Two wrist parts of a robot must share one axis, but both have only a recess where they meet, so something has to join the two.
- Reducer output: recess 31.5 mm in diameter, 6 mm deep with a 0.6 mm chamfer at its mouth, steel.
- Bracket plate: recess 31.5 mm in diameter, 6.1 mm deep, aluminium.
- The faces must close fully. Four M6 screws clamp them and a separate dowel takes the torque, so only a sideways load of about 250 N remains.
- The plate comes off for service and must go back on by hand to the same place.
- Two a year.

A loose ring that sits half in each recess does it. The recesses are 12.1 mm deep together, so the ring is 12 mm long and the faces close before it bottoms.

The outside is 31.47 mm, 0.03 mm under the recesses: close enough to repeat the position, loose enough to push in by hand. Chamfers of 0.8 mm at both ends lead it in and clear any burr in the corners.

The load is small: the half in the reducer bears over the least length, 4.6 mm, its 6 mm less the ring's chamfer and the recess's, so 250 / (31.5 × 4.6) = 1.7 MPa on the recess wall. Wear from refitting matters more, so I turn it from C45 steel, which keeps its size better than aluminium and won't bind in an aluminium recess. The 20 mm bore saves weight. When the ring stays behind in one of the parts, about 6 mm of it stands out, enough to grip and pull.

The part in FreeCAD (millimetres):

```python
"""Centring ring. ."""

import FreeCAD as App
import Part
from FreeCAD import Vector
import math

SLIP = 0.03  # off a pilot's diameter
TOOL_PILOT = 31.5
RING_LENGTH = 12


def chamfered(points):
    """A lathe profile of (radius, z) or (radius, z, chamfer), with its chamfers drawn out."""
    out = []
    for before, p, after in zip([points[-1], *points], points, [*points[1:], points[0]]):
        for q in (before, after) if len(p) > 2 else (None,):
            f = p[2] / math.dist(p[:2], q[:2]) if q else 0
            out.append((p[0] + f * (q[0] - p[0]), p[1] + f * (q[1] - p[1])) if q else p)
    return out


def profile(points):
    corners = [Vector(p[0], 0, p[1]) for p in chamfered(points)]
    return Part.Face(Part.makePolygon([*corners, corners[0]]))


CENTRING_RING = [(10, 0), ((TOOL_PILOT - SLIP) / 2, 0, 0.8), ((TOOL_PILOT - SLIP) / 2, RING_LENGTH, 0.8), (10, RING_LENGTH)]

bush = profile(CENTRING_RING).revolve(Vector(0, 0, 0), Vector(0, 0, 1), 360)

result = bush
Part.show(result)
```
